Two wheel arms of a small robot must move as one about a common pivot, and this part joins them. The arms are 30 mm wide, 250 mm apart between their middles, with flat tops at one height; each has two M6 threads, 8 mm ahead of and behind the joint's centre line. When one wheel carries the whole 320 N, 140 mm behind the pivot, the joint between the arms is twisted by 22 N m, and the wheels should stay level within 1 mm. Dampers pass at both ends, 137.5 mm from the middle. It works indoors, near the floor, and 1,500 are made a year.

Torsion sizes this part, and a plain solid bar across the arms' tops answers it with no weld and little machining. It is sawn from 30 by 20 mm flat bar in 6061-T6, drilled in a jig, tumbled and anodised.

Between the arms 220 mm are free. There 22 N m give 22,000 / (0.231 × 30 × 20²) = 8 MPa. The bar twists by about 0.004 rad, which is 0.6 mm at the wheels, so stiffness settles the section and strength is ample.

The length is 272 mm: the ends stop 1.5 mm short of the dampers, yet cover nearly all of each arm's width. Four 6.6 mm holes go straight through for M6 screws. The 30 mm width leaves 7 mm beyond each screw's centre, so the bar's edges bear on the arms when the joint is twisted.

CAD program (OpenSCAD, mm):

```openscad
// Tie bar. Joins the two wheel carriers into one swing arm.
//
// The origin lies midway between the wheels, at the height of the arms' tops. Front is -y: the joint's centre line is 100 mm ahead, at y = -100.

$fn = 96;

clear_6 = 6.6;
carrier_x = 125;
tie_bar = [272, 30, 20];
tie_bar_y = -100;
tie_screw = 8;
eps = 0.01;

// The corners of a rectangle.
function four(x, y, about = [0, 0]) =
    [for (i = [-1, 1], j = [-1, 1]) about + [i * x, j * y]];

module holes(points, d, depth) {
    for (p = points)
        translate([p[0], p[1], -eps])
            cylinder(d = d, h = depth + 2 * eps);
}

function tie_screws() = four(carrier_x, tie_screw, [0, tie_bar_y]);

difference() {
    translate([-tie_bar[0] / 2, tie_bar_y - tie_bar[1] / 2, 0])
        cube(tie_bar);
    holes(tie_screws(), clear_6, tie_bar[2]);
}
```
